- Turret frame of a desk-top robot arm: holds two servos and turns with them.
- Datum: turning axis; heights from the bench; x towards the servos' tails.
- Below: a bearing housing, top face at 11.6 mm, M2 threads at x ±14.5, y ±9.5. Its 27 mm outer ring (bore 25.2) must be shut in from above; a fixed hub, 24.4 mm across, stands inside it.
- Lower servo: on the axis, 31.8 mm wide. Two screws at x 36, y ±8 are tightened from below.
- Upper servo: axis level at 72 mm, flange faces at y ±16, M2 holes at height 58.5 and x 6.5, 14.5, 22.5, 30.5. Its cover and horn stand out beyond the flange from height 61 up; behind x 32 its bracket's ears do so from 59.7.
- Both tails end in brackets with backs at x 41.5; M2 holes ±8 mm about heights 34 and 72.
- An arm fork swings past at y −21 and y 20. Screw heads are 1.6 mm high.
- Tipping load 0.80 N m, 1.5 at stall.
- 1,000 yearly.

Four faces have to meet two servos and a bearing, which suits one folded blank: 1.5 mm aluminium 5052, laser-cut, bent and black anodised.

The walls stand 32.2 mm apart, 0.1 mm clear of each flange. Their outsides are at 17.6 mm, so the screw heads end at 19.2 and miss the fork by at least 0.8 mm. Each wall is windowed from 17.5 to 50.5 mm high beside the lower servo.

Bends scatter, so the wall holes are slots of 3 × 2.4 mm and the back wall's holes are 2.8 mm for M2. The servos settle first and are tightened afterwards.

The back wall is 25 mm wide, reaches 84 mm high and joins both tail brackets. The floor's 25.6 mm hole covers the outer ring but clears the hub.

Two 5 mm driver holes lie only 1.5 mm from the back bend. Cut in the flat they would be pulled out of shape, so they are drilled after folding. The 25.6 mm hole comes within 1.8 mm of both side bends, so it is cut at 20 mm in the flat, which leaves 4.6 mm, and milled to size after folding.

The part in CadQuery (millimetres):

```python
"""Cradle. Floor, two windowed walls and a back wall, bent from one blank; the bearing hole is milled to size and two holes for a driver are drilled afterwards. Slots and loose holes take up the scatter of the bends."""

import math

import cadquery as cq

SHOULDER_HEIGHT = 72
SHEET = 1.5
BEND_R = 1.5
BEND_OUT = BEND_R + SHEET
M2_HOLE = 2.4
M2_LOOSE = 2.8
FACE = 16
HORN_FACE = 21
ROW_Y = 13.5
ROW_X = [6.5 + 8 * k for k in range(4)]
TAIL_X, TAIL_Y = 36, 8
RAISED_END = 32
BRACKET_BACK = 41.5
WEB_HOLE = 8  # four screws on a 16 mm square
PLATE_T = 2
BEARING_W = 4
SHIM_T = 1.5
SEAT_DEPTH = 2 * BEARING_W + 0.1
LIP_BORE = 25.6
HOUSING_EARS = [(x, y) for x in (-14.5, 14.5) for y in (-9.5, 9.5)]
HUB_HEIGHT = 11
BEARING_Z = PLATE_T + SHIM_T
BASE_SERVO_Z = PLATE_T + HUB_HEIGHT + HORN_FACE
FLOOR_Z, CRADLE_HALF = BEARING_Z + SEAT_DEPTH, FACE + 0.1
CRADLE_FRONT, CRADLE_FRONT_TOP, CRADLE_TOP, CRADLE_BAR_TOP, CRADLE_BAR_END = -17.5, 54.5, 60.8, 57.5, 42
WINDOW_X, WINDOW_BOTTOM, WINDOW_TOP = 1, 17.5, 50.5
BACK_HALF, BACK_TOP = 12.5, 84
WALL_SLOT, DRIVER_HOLE = 3, 5


def both(half):
    return (-half, half)


def corners(body, *points):
    """The edges across a side profile that lie nearest to these points."""
    return body.newObject([body.edges(cq.selectors.NearestToPointSelector((x, 0, z))).val() for x, z in points])


def web_holes():
    return [(a, b) for a in both(WEB_HOLE) for b in both(WEB_HOLE)]


drilled = True

back, wall = BRACKET_BACK + SHEET, CRADLE_HALF + SHEET
floor_end, bend_top = back - BEND_OUT, FLOOR_Z + BEND_OUT

# floor and walls
inside = cq.Workplane("XY").box(2 * back, 2 * CRADLE_HALF, 2 * (BACK_TOP - SHEET)).edges("|X").fillet(BEND_R)
channel = (
    cq.Workplane("XY")
    .box(2 * back, 2 * wall, 2 * BACK_TOP)
    .edges("|X")
    .fillet(BEND_OUT)
    .cut(inside)
    .translate((0, 0, FLOOR_Z + BACK_TOP))
)

front_top, ridge = (CRADLE_FRONT, CRADLE_FRONT_TOP), [(RAISED_END, CRADLE_TOP), (2, CRADLE_TOP)]
bar_end = [(CRADLE_BAR_END, WINDOW_TOP), (CRADLE_BAR_END, CRADLE_BAR_TOP)]
window = [(floor_end, WINDOW_BOTTOM), (WINDOW_X, WINDOW_BOTTOM), (WINDOW_X, WINDOW_TOP)]
side = (
    cq.Workplane("XZ", origin=(0, wall, 0))
    .polyline(
        [
            (CRADLE_FRONT, FLOOR_Z),
            (floor_end, FLOOR_Z),
            *window,
            *bar_end,
            (RAISED_END + 2.5, CRADLE_BAR_TOP),
            *ridge,
            front_top,
        ]
    )
    .close()
    .extrude(2 * wall)
)
side = corners(side, front_top).fillet(4)
side = corners(side, window[0], *bar_end, *ridge).fillet(2)
side = corners(side, *window[1:]).fillet(0.8)

# back wall with its bend; joins the two tail brackets
diagonal = math.sqrt(0.5)
rear = (
    cq.Workplane("XZ", origin=(0, BACK_HALF, 0))
    .moveTo(floor_end, FLOOR_Z)
    .threePointArc((floor_end + BEND_OUT * diagonal, bend_top - BEND_OUT * diagonal), (back, bend_top))
    .lineTo(back, BACK_TOP)
    .lineTo(BRACKET_BACK, BACK_TOP)
    .lineTo(BRACKET_BACK, bend_top)
    .threePointArc((floor_end + BEND_R * diagonal, bend_top - BEND_R * diagonal), (floor_end, FLOOR_Z + SHEET))
    .close()
    .extrude(2 * BACK_HALF)
    .edges("|X and >Z")
    .fillet(2)
)
rear_holes = (
    cq.Workplane("YZ")
    .workplane(offset=BRACKET_BACK)
    .pushPoints([(y, z + dz) for z in (BASE_SERVO_Z, SHOULDER_HEIGHT) for y, dz in web_holes()])
    .circle(M2_LOOSE / 2)
    .extrude(SHEET)
)

wall_slots = (
    cq.Workplane("XZ")
    .pushPoints([(x, SHOULDER_HEIGHT - ROW_Y) for x in ROW_X])
    .slot2D(WALL_SLOT, M2_HOLE)
    .extrude(wall, both=True)
)

floor = cq.Workplane("XY", origin=(0, 0, FLOOR_Z))
bore = floor.circle(LIP_BORE / 2).extrude(SHEET)  # the floor covers the outer ring only
ear_holes = floor.pushPoints(HOUSING_EARS).circle(M2_HOLE / 2).extrude(SHEET)

cradle = channel.intersect(side).union(rear.cut(rear_holes)).cut(wall_slots).cut(bore).cut(ear_holes)
if drilled:
    cradle = cradle.cut(floor.pushPoints([(TAIL_X, y) for y in both(TAIL_Y)]).circle(DRIVER_HOLE / 2).extrude(SHEET))

result = cradle
```
